Background: the battery of a small walking robot lies in a tray under its body, and this piece shuts the tray from below. Sizes in mm, x = 0 on the middle line, nose toward −y.
- Tray rim at z = −21.44, walls 1.6 thick. Outline 40 wide from y = −44 to 58.5, corner radii 4 in front and 6 behind, with a bay 51 wide and 20.5 long centred at y = 18.5.
- Threaded M2 inserts in the rim at (0, −39) and (−6, 54.4).
- The 45 g battery rests on the lid, and a foam pad presses it down.
- Without power the robot sinks onto brackets whose undersides are at z = −24.5. The lid mustn't touch the floor first.
- Cooling air for the electronics has to come in near y = 43, under the charger.
- 50 a year; taken off only to change the battery or a servo.

There are 3.06 mm between the tray's rim and the plane on which the robot comes to rest. A plate of 2.08 mm leaves about 1 mm of that free, and the screws are countersunk so that nothing stands below it.

A plate that thin, held by two screws 93 mm apart along its length, would bow under the foam's pressure. Two ribs, 1.2 mm thick and 3.2 mm high, run along its inside for 92.5 mm. They stand 0.3 mm inside the tray's long walls, so they also locate the lid.

The lid is printed in PLA on its outer face, with the ribs upright. The outline follows the tray, bay included, and has a 0.5 mm chamfer round its lower edge. Four slots of 15 by 2 mm, centred at y = 43, let the air in.

The part in CadQuery (millimetres):

```python
"""Battery lid. Under the robot."""

import cadquery as cq

LAYER = 0.16
EDGE = 0.5
LEAD_IN = 0.3
FIT = 0.3  # a side, where a printed face slides past another
CLEAR_D = 2.3
SUNK_HEAD_D = 4.5  # ISO 10642 M2
RAMP = 2.4
DECK_Z = (-5.6, -RAMP)
TRAY_W = 40
TRAY_Y = (-44, 58.5)
TRAY_R = (4, 6)  # front and rear
TRAY_WALL = 10 * LAYER
TRAY_RIM = DECK_Z[0] - 99 * LAYER
LID_T = 13 * LAYER
LID_RIB = (1.2, 20 * LAYER)  # thickness and height
LID_SCREWS = [(0, -39), (-6, 54.4)]  # the rear one stands beside the charge socket
BAY = (51, 20.5, 18.5)  # width, length and y of the part where the side looms come in
LID_VENTS = (15, 2, 4, 43)  # length, width, pitch and y


def tray_outline(z, height):
    """The tray and its lid, from above."""
    tray = (
        cq.Workplane("XY", origin=(0, sum(TRAY_Y) / 2, z))
        .rect(TRAY_W, TRAY_Y[1] - TRAY_Y[0])
        .extrude(height)
        .edges("|Z and <Y")
        .fillet(TRAY_R[0])
        .edges("|Z and >Y")
        .fillet(TRAY_R[1])
    )
    bay = (
        cq.Workplane("XY", origin=(0, BAY[2], z))
        .rect(*BAY[:2])
        .extrude(height)
        .edges("|Z")
        .fillet(2)
    )
    return tray.union(bay)


def vent_slots(size, count, z, height):
    """A row of slots on the body's middle line."""
    length, width, pitch, y = size
    return (
        cq.Workplane("XY", origin=(0, y, z))
        .rarray(1, pitch, 1, count)
        .slot2D(length, width)
        .extrude(height)
    )


bottom, rib_x = TRAY_RIM - LID_T, TRAY_W / 2 - TRAY_WALL - FIT
part = tray_outline(bottom, LID_T).faces("<Z").edges().chamfer(EDGE)

# ribs that stiffen it and enter the tray
rib_y = (TRAY_Y[0] + TRAY_R[0], TRAY_Y[1] - TRAY_R[1])
ribs = (
    cq.Workplane("XY", origin=(0, sum(rib_y) / 2, TRAY_RIM))
    .rarray(2 * rib_x - LID_RIB[0], 1, 2, 1)
    .rect(LID_RIB[0], rib_y[1] - rib_y[0])
    .extrude(LID_RIB[1])
)
part = part.union(ribs).faces(">Z").edges().chamfer(LEAD_IN)

# vents that let in the cooling air for the electronics, and countersinks
part = part.cut(vent_slots(LID_VENTS, 4, bottom, LID_T))
from_below = cq.Plane(origin=(0, 0, bottom), xDir=(1, 0, 0), normal=(0, 0, -1))
result = (
    part.copyWorkplane(cq.Workplane(from_below))
    .pushPoints([(x, -y) for x, y in LID_SCREWS])
    .cskHole(CLEAR_D, SUNK_HEAD_D, 90)
)
```
